- Hangs two gear motors under a vacuum chamber, in line with a stage shaft at (0, 0) and a shutter shaft at (42, 0). Millimetres, x rearward, y to the left.
- Three M4 standoffs come down to one level at (21, 25), (21, −25) and (−32, 0).
- Motors: 37 across, centred at x = −7 and 49. Each has a 12 boss round its shaft, and M3 threads every 60° from the x axis on a 31 circle. They give 1 N m, 2 at stall. Their couplings accept 1 of offset.
- Two stop pins with M4 threads, 8 across, stand on top at (21, 6.5) and (39.4, −21.8). The shutter strikes them with 25 N, 12 above their feet: its motor's current is limited, which holds it to 0.55 N m, and the pins stand 22 from its shaft.
- A gauge, 33 square, hangs at (−12, 44). The plate, with its motors, is fitted past it from below.
- Room air. 150 a year.

Everything here depends on where the holes lie, and one laser cut places them all together. The plate is flat 5052, 3 mm thick.

- **Motors.** The 12.3 mm holes centre the bosses to within 0.15 mm. The plate's own play on the standoffs' screws, in 4.5 mm holes, adds up to 0.25 mm at the stage's shaft and 0.33 mm at the shutter's. Together that is under 0.5 mm, half of the 1 mm that the couplings forgive; the rest is left for the standoffs' own places and lean. Three screws hold each motor. At stall each bears 2000 / (3 × 15.5) = 43 N.
- **Stops.** The pins share the plate with the shutter's motor, so the blow and the motor's torque meet in one piece. A pin's foot sees only 25 × 12 = 300 N mm.
- **Outline.** It is 110 mm long, and 62 mm wide where the outer standoffs need edge round their screws. Beside the gauge it narrows to 46 mm. That leaves 4.5 mm to the gauge's body, so the plate can be lifted in with the gauge in place.

The part in CadQuery (millimetres):

```python
"""Motor plate."""

import math
import cadquery as cq

CLEAR = {3: 3.4, 4: 4.5, 5: 5.5, 8: 8.5}


def polar(radius, angle, x=0):
    """A point on a circle round (x, 0)."""
    return x + radius * math.cos(math.radians(angle)), radius * math.sin(math.radians(angle))


SHUTTER_X, SHUTTER_SWING = 42, 66
DRIVES = [(0, -90), (SHUTTER_X, 90)]  # stage, shutter: x of the shaft, turn about it
COUPLING_THREAD = 5
MOTOR_PLATE_T = 3
MOTOR_POSTS = [(SHUTTER_X / 2, 25), (SHUTTER_X / 2, -25), (-32, 0)]
STOP_R = 22
STOP_D = 8
STOP_LEAD = math.degrees(math.asin((STOP_D + COUPLING_THREAD) / 2 / STOP_R))
STOP_PINS = [
    polar(STOP_R, DRIVES[1][1] + angle, SHUTTER_X)
    for angle in (90 - STOP_LEAD, 90 + SHUTTER_SWING + STOP_LEAD)
]

MOTOR_OFF = 7  # shaft from the gearbox's middle
MOTOR_BOSS = 12  # boss round the shaft, diameter
MOTOR_RING = 31  # circle of the six M3 threads, diameter
MOTOR_SCREWS = [
    polar(MOTOR_RING / 2, turn + 30 + 120 * k, x + math.copysign(MOTOR_OFF, turn))
    for x, turn in DRIVES
    for k in range(3)
]

half = [(-39, 23), (6, 23), (14, 31), (SHUTTER_X + 29, 31)]  # narrower beside the gauge
plate = (
    cq.Workplane("XY")
    .polyline(half + [(x, -y) for x, y in reversed(half)])
    .close()
    .extrude(MOTOR_PLATE_T)
    .edges("|Z")
    .fillet(5)
)
plate = (
    plate.faces(">Z")
    .workplane(origin=(0, 0, 0))
    .pushPoints([(x, 0) for x, turn in DRIVES])
    .hole(MOTOR_BOSS + 0.3)
    .pushPoints(MOTOR_SCREWS)
    .hole(CLEAR[3])
    .pushPoints(MOTOR_POSTS + STOP_PINS)
    .hole(CLEAR[4])
)

result = plate
```
